This plate is the floor of a mains high-voltage supply and carries its 3.1 kg. Take x from the centreline and y from the front edge; the back is at 280. Four M4 screws with 8 mm heads fix it from above to a flat machine plate, outside the cover's sides at x = ±100. Limit: 250 x 320 mm.

Panels and side rails stand on 1.2 mm lips with 3.4 mm locating holes at (±70, 7.5), (±70, 272.5), (±91, 70), (±91, 210).

Clinch standoffs enter from below:
- M3, 4.22 mm holes: x -83 and 3 at y 47, 155, 263; also (-40, 258), (14.5, 60), (14.5, 237).
- M4, 7.14 mm holes, sheet at least 1.3 mm: x 14.5 and 81.5 at y 79, 133, 164, 218.

The fan lead is tied down at (33, 42) and (33, 110). Transformers just above leak a 40 kHz field. Dry indoor air; 2,000 a year.

The 40 kHz field would heat a steel floor, so I use aluminium 5052-H32. It is 1.5 mm thick because the M4 standoffs need 1.3 mm. A turret punch makes all holes and raised forms, so 2,000 a year need no dedicated press tool.

The sheet measures 220 x 280 mm, 10 mm past the cover on each side. With the mounting screws at x = ±105, their 8 mm heads clear the cover by 1 mm. The slots, 8 x 4.5 mm, allow an M4 screw 2 mm of error either way along the length.

Eight half-shears, 3.2 mm across and 0.7 mm high, enter the lips' 3.4 mm holes with 0.1 mm all round. They place panels and rails for spot welding without a jig.

Two bridges, 4 mm wide, are raised 2.9 mm. That opens a 1.4 mm gap above the sheet for a cable tie, which stays clear of the machine plate, so the base still lies flat.

The part in FreeCAD (millimetres):

```python
"""Base."""

import FreeCAD as App
import Part
from FreeCAD import Vector

WIDTH = 200
LENGTH = 280
SHEET = 1.2
BASE_T = 1.5  # takes the heads of the M4 clinch standoffs
FLANGE = 10
RAIL_GAP = 0.3
RAIL_X = WIDTH / 2 - SHEET - RAIL_GAP
PEG_D, PEG_H, PEG_INSET, PEG_SPOTS = 3.2, 0.7, 7.5, (-70, 70)  # half-shears locate the lips for welding
PEGS = [at for s in (-1, 1) for p in PEG_SPOTS
        for at in ((s * (RAIL_X - PEG_INSET), LENGTH / 2 + p), (p, LENGTH / 2 + s * (LENGTH / 2 - PEG_INSET)))]
STANDOFF_HOLE, POST_HOLE = 4.22, 7.14  # their standard mounting holes
MOUNT_SLOT = (8, 4.5)  # for M4
MOUNTS = [(s * (WIDTH + FLANGE) / 2, y) for s in (-1, 1) for y in (60, LENGTH - 60)]
BRIDGE_L, BRIDGE_W, BRIDGE_H = 24, 4, 2.9  # for cable ties
BRIDGES = [(33, 42), (33, 110)]
BOARD_X = -40
BOARD_SCREWS = [(BOARD_X + s * 43, y) for s in (-1, 1) for y in (47, 155, 263)] + [(BOARD_X, 258)]
LEG_PITCH = 46
EAR_X = 33.5
EAR_YS = (4, -50)
MODULE_X, MODULE_Z = 48, 25
MODULES = [App.Placement(Vector(MODULE_X, 214, MODULE_Z), App.Rotation()),
           App.Placement(Vector(MODULE_X, 83, MODULE_Z), App.Rotation(Vector(0, 0, 1), 180))]  # plus, minus
MODULE_SCREWS = [tuple(m.multVec(Vector(s * EAR_X, y, 0)))[:2] for m in MODULES for s in (1, -1) for y in EAR_YS]
CLAMPS = [m.multVec(Vector(0, LEG_PITCH / 2, 0)) for m in MODULES]
STRIP_SCREWS = [(MODULE_X - EAR_X, c.y) for c in CLAMPS]


def slot(x, y):
    length, width = MOUNT_SLOT
    r = width / 2
    h = (length - width) / 2
    a, b = Vector(x + r, y + h, 0), Vector(x - r, y + h, 0)
    c, d = Vector(x - r, y - h, 0), Vector(x + r, y - h, 0)
    wire = Part.Wire([
        Part.Arc(a, Vector(x, y + h + r, 0), b).toShape(),
        Part.LineSegment(b, c).toShape(),
        Part.Arc(c, Vector(x, y - h - r, 0), d).toShape(),
        Part.LineSegment(d, a).toShape(),
    ])
    return Part.Face(wire).extrude(Vector(0, 0, BASE_T))


def peg(x, y, z):
    return Part.makeCylinder(PEG_D / 2, PEG_H, Vector(x, y, z))


def bridge(x, y, z):
    x0 = x - BRIDGE_W / 2
    bottom = BRIDGE_L / 2
    top = bottom - BRIDGE_H  # 45 degree ends
    profile = Part.makePolygon([
        Vector(x0, y - bottom, z),
        Vector(x0, y + bottom, z),
        Vector(x0, y + top, z + BRIDGE_H),
        Vector(x0, y - top, z + BRIDGE_H),
        Vector(x0, y - bottom, z),
    ])
    return Part.Face(profile).extrude(Vector(BRIDGE_W, 0, 0))


def pressed(z):
    return [peg(x, y, z) for x, y in PEGS] + [bridge(x, y, z) for x, y in BRIDGES]


base = Part.makeBox(WIDTH + 2 * FLANGE, LENGTH, BASE_T, Vector(-WIDTH / 2 - FLANGE, 0, 0))
holes = [slot(x, y) for x, y in MOUNTS]
holes += [Part.makeCylinder(STANDOFF_HOLE / 2, BASE_T, Vector(x, y, 0)) for x, y in BOARD_SCREWS + STRIP_SCREWS]
holes += [Part.makeCylinder(POST_HOLE / 2, BASE_T, Vector(x, y, 0)) for x, y in MODULE_SCREWS]
base = base.cut(holes)
base = base.multiFuse(pressed(BASE_T)).removeSplitter()
base = base.cut(pressed(0)).removeSplitter()

result = base
Part.show(result)
```
